This is the first and fastest idle gear behind a servo's motor, and the one that most decides how the servo sounds. Heights are from the face it rests on.
- Fixed, greased steel pin, 1.5 mm. A second gear on the same pin rests on top at 3.7.
- Driven by the motor's brass pinion: 10 teeth, module 0.3, shift +0.3, height −0.2 to 1.4. Ratio 10:53.
- Drives a PA6-GF30 wheel: 52 teeth, module 0.3, no shift, addendum 1.2 modules, height 1.5 to 3.2. Ratio 11:52.
- Both mates turn on one axis, 9.6 mm from the pin; 20° pressure angle.
- The housing is cleared to 8.5 mm from the pin.
- 0.014 N m at stall, about 2,900 rpm.
- −10 to 50 °C; 100,000 a year.

Speed chooses the material, and the small pinion sets the limit on strength. At stall the wheel's teeth carry only 0.014 / 0.0081 = 1.7 N, but the pinion's carry 0.014 / 0.00168 = 8.3 N. With a factor of 2.3 for tooth shape and load sharing, their roots bear 2.3 × 8.3 / (1.7 × 0.3) = 37 MPa. Acetal yields at about 45 MPa at 50 °C, so they hold, with little to spare. Unfilled acetal slides well on brass and steel, runs quietly and has no glass to wear the small brass pinion.

The wheel has 53 teeth and is only 1.0 mm thick, so it passes 0.5 mm under the next wheel. Shifted by +0.23, it is 16.6 mm across and clears the housing by 0.2 mm. The 11-tooth pinion above it is shifted by +0.55. That limits undercut on so few teeth and leaves 0.6 mm of wall between their roots and the bore.

The bore is 1.53 mm and runs the full 3.7 mm height, which steadies the thin wheel. The pinion's free end is chamfered so that the next wheel slides into mesh. All the teeth are formed in one half of the mould, to keep both sets concentric.

CAD program (CadQuery, mm):

```python
"""Gear 1."""

from math import acos, cos, pi, radians, sin, tan
import cadquery as cq

lead_in = 0.3
meshes = [(0.3, (10, 53), (0.3, 0.23), (1.0, 0.95), 0.22, 1.0),
          (0.3, (11, 52), (0.55, 0.0), (0.9, 1.2), 0.22, 1.7),
          (0.4, (12, 36), (0.35, -0.3), (1.0, 1.0), 0.15, 2.4),
          (0.5, (12, 32), (0.2, -0.2), (1.0, 1.0), 0.1, 3.7)]
pressure_angle, tip_clearance, tooth_lead_in = 20, 0.3, 0.3  # shifts, addenda, backlash and tip clearance are in modules
PINION, WHEEL = 0, 1
modules, tooth_counts, shifts, addenda, backlashes, face_widths = zip(*meshes)
deck_z = 23.2
thrust_h = 0.3
gear_gap = 0.5
gear1_z = deck_z + thrust_h
gear2_z = gear1_z + face_widths[0] + gear_gap
gear3_z = gear2_z + face_widths[1] + gear_gap
gear1_h = gear3_z - gear1_z
middle_pin_d = 1.5
pin_play = 0.03


def bore(d, h, chamfer_by):
    """A hole, d across and h deep from z = 0, with a lead-in at its mouth."""
    r = d / 2
    return (
        cq.Workplane("XZ")
        .polyline([(0, 0), (r + chamfer_by, 0), (r, chamfer_by), (r, h), (0, h)])
        .close()
        .revolve(360, (0, 0), (0, 1))
    )


def polar(r, angle):
    return r * cos(angle), r * sin(angle)


def gear_outline(mesh, member, z=0):
    """Involute teeth with rounded roots, the first on +x, of a mesh's PINION or WHEEL."""
    module, teeth, moved = modules[mesh], tooth_counts[mesh][member], shifts[mesh][member]
    addendum, dedendum = addenda[mesh][member], addenda[mesh][1 - member] + tip_clearance
    pressure, pitch_r = radians(pressure_angle), module * teeth / 2
    base, tip, root = pitch_r * cos(pressure), pitch_r + module * (addendum + moved), pitch_r - module * (dedendum - moved)
    foot = max(base, root + 0.2 * module)
    thickness = module * (pi / 2 + 2 * moved * tan(pressure) - backlashes[mesh] / 2)

    def half_angle(r):
        slope = acos(base / r)
        return thickness / (2 * pitch_r) + tan(pressure) - pressure - tan(slope) + slope

    flank, step = (foot, (foot + tip) / 2, tip), 2 * pi / teeth
    outline = cq.Workplane("XY", origin=(0, 0, z)).moveTo(*polar(foot, -half_angle(foot)))
    for centre in (k * step for k in range(teeth)):
        rising = [polar(r, centre - half_angle(r)) for r in flank]
        falling = [polar(r, centre + half_angle(r)) for r in reversed(flank)]
        outline = (
            outline.threePointArc(rising[1], rising[2])
            .lineTo(*falling[0])
            .threePointArc(falling[1], falling[2])
            .threePointArc(polar(root, centre + step / 2), polar(foot, centre + step - half_angle(foot)))
        )
    return outline.close()


def moulded_pinion(mesh, root_z, end_z):
    """A pinion on its wheel; the teeth are chamfered at the free end, where they slide into mesh."""
    end_d = modules[mesh] * (tooth_counts[mesh][PINION] + 2 * (addenda[mesh][PINION] + shifts[mesh][PINION])) - 2 * tooth_lead_in
    h = end_z - root_z
    envelope = cq.Solid.makeCone(end_d / 2 + h, end_d / 2, h, cq.Vector(0, 0, root_z))
    return gear_outline(mesh, PINION, root_z).extrude(h).intersect(cq.Workplane(obj=envelope))


result = (
    gear_outline(0, WHEEL)
    .extrude(face_widths[0])
    .union(moulded_pinion(1, face_widths[0], gear1_h))
    .cut(bore(middle_pin_d + pin_play, gear1_h, lead_in))
)
```
